- Stands on the ground and carries a hand-wound cable drum.
- Datum: floor, under the drum's middle; u along the axle, v across, z up.
- Drum: 312 mm diameter, 334 mm wide, axle at z = 166. It arrives with its hubs on; their 28 mm bosses cross the supports.
- Bearing units seat at u = 192 and, over a 2 mm plate, at u = −194, with M8 bolts at v = ±35.5, z = 166.
- Brake, +u side: M5 screws at (v, z) = (136, 70.8) and (155.6, 57).
- Electronics box, −u side: M4 at v = ±60, z = 25 and 180; M3 at (±14, 109) and (±44, 30).
- Carrying arm: stands on the base at u = 0, with M4 screws from below at v = 60 and 150. It lifts 140 N.
- Shelf depth 400 mm, height 360 mm.
- Splashed outdoors. 12 yearly.

Base and both uprights come from one laser-cut blank of 3 mm 5052 with two bends, so the bearing seats need no welding jig. The base is 384 × 340 mm and the uprights are 200 mm high, narrowing above 120 mm.

The drum's hubs are longer than the space between the uprights. Each upright therefore has a 30 mm slot open at the top, and the 28 mm bosses drop straight in. The bearing units bolt on either side of the slot and bridge it.

When the reel is lifted, the base bends between the uprights: 140 × 384 / 4 = 13.4 N m. Over its full width that is 26 MPa, with a sag of up to about 3 mm. The drum clears the base by 7 mm.

The arm's holes are countersunk from below, so the frame stands flat. The box's holes are tapped in the sheet. Powder coat protects it outdoors.

The part in CadQuery (millimetres):

```python
"""Reel frame."""

import math
import cadquery as cq

SIDES = (1, -1)  # plus and minus side, along u or v
CLEAR = {3: 3.4, 4: 4.5, 5: 5.5, 6: 6.6, 8: 9.0}
SINK_D, SINK_ANGLE = 9.0, 90  # ISO 10642 M4
PLATE_T = 3
REEL_Z = 166
FRAME_U, FRAME_V, FRAME_SHOULDER, FRAME_H, FRAME_TOP_V, FRAME_R = 192, 170, 120, 200, 92, 8
FRAME_SLOT = 30
FLANGE_D = 312
UNIT_HOLES = 71
BRAKE_ANGLE = -35
BRAKE_SCREW_Z = (10, 34)
POST_AT = [(v, z) for v in (-60, 60) for z in (25, 180)]
BRACKET_SCREWS = [(-14, 109), (14, 109)]
USB_HUB_Z = 30
USB_HUB_HOLES = 88
ARM_SCREW_V = (60, 150)


def polar(r, angle):
    return r * math.cos(math.radians(angle)), r * math.sin(math.radians(angle))


FRAME_PATH = [(-FRAME_U, FRAME_H), (-FRAME_U, 0), (FRAME_U, 0), (FRAME_U, FRAME_H)]
UNIT_BOLTS = [(s * UNIT_HOLES / 2, REEL_Z) for s in SIDES]
BOX_SIDE_TAPS = BRACKET_SCREWS + [(s * USB_HUB_HOLES / 2, USB_HUB_Z) for s in SIDES]
BRAKE_SCREWS = [(v, REEL_Z + z) for v, z in (polar(FLANGE_D / 2 + out, BRAKE_ANGLE) for out in BRAKE_SCREW_Z)]
UPRIGHT = [(FRAME_V, FRAME_SHOULDER, FRAME_R), (FRAME_TOP_V, FRAME_H, FRAME_R), (FRAME_SLOT / 2, FRAME_H, 2), (FRAME_SLOT / 2, REEL_Z - FRAME_SLOT / 2, FRAME_SLOT / 2 - 1)]

# sheet bent into a U, inner bend radius PLATE_T
inner = FRAME_U - PLATE_T
part = (
    cq.Workplane("XZ")
    .polyline(FRAME_PATH + [(inner, FRAME_H), (inner, PLATE_T), (-inner, PLATE_T), (-inner, FRAME_H)])
    .close()
    .extrude(FRAME_V, both=True)
    .edges("|Y").edges(">>Z[1]").fillet(PLATE_T)
    .edges("|Y").edges("<Z").fillet(2 * PLATE_T)
)

# side outline of the uprights
half = [(FRAME_V, 0)] + [(v, z) for v, z, _ in UPRIGHT]
side = (
    cq.Workplane("YZ")
    .polyline(half + [(-v, z) for v, z in half[::-1]])
    .close()
    .extrude(FRAME_U, both=True)
)
for v, z, r in UPRIGHT:
    side = (
        side.edges("|X")
        .filter(lambda e: abs(abs(e.Center().y) - v) < 0.01 and abs(e.Center().z - z) < 0.01)
        .fillet(r)
    )
part = part.intersect(side)

for s, places, d in (
    (1, UNIT_BOLTS, CLEAR[8]),
    (-1, UNIT_BOLTS, CLEAR[8]),
    (-1, POST_AT, 4),
    (-1, BOX_SIDE_TAPS, 3),
    (1, BRAKE_SCREWS, CLEAR[5]),
):
    part = part.cut(
        cq.Workplane("YZ", origin=(s * FRAME_U, 0, 0))
        .pushPoints(places)
        .circle(d / 2)
        .extrude(-s * PLATE_T)
    )

# countersunk from below
result = (
    part.copyWorkplane(cq.Workplane("YX"))
    .pushPoints([(v, 0) for v in ARM_SCREW_V])
    .cskHole(CLEAR[4], SINK_D, SINK_ANGLE)
)
```
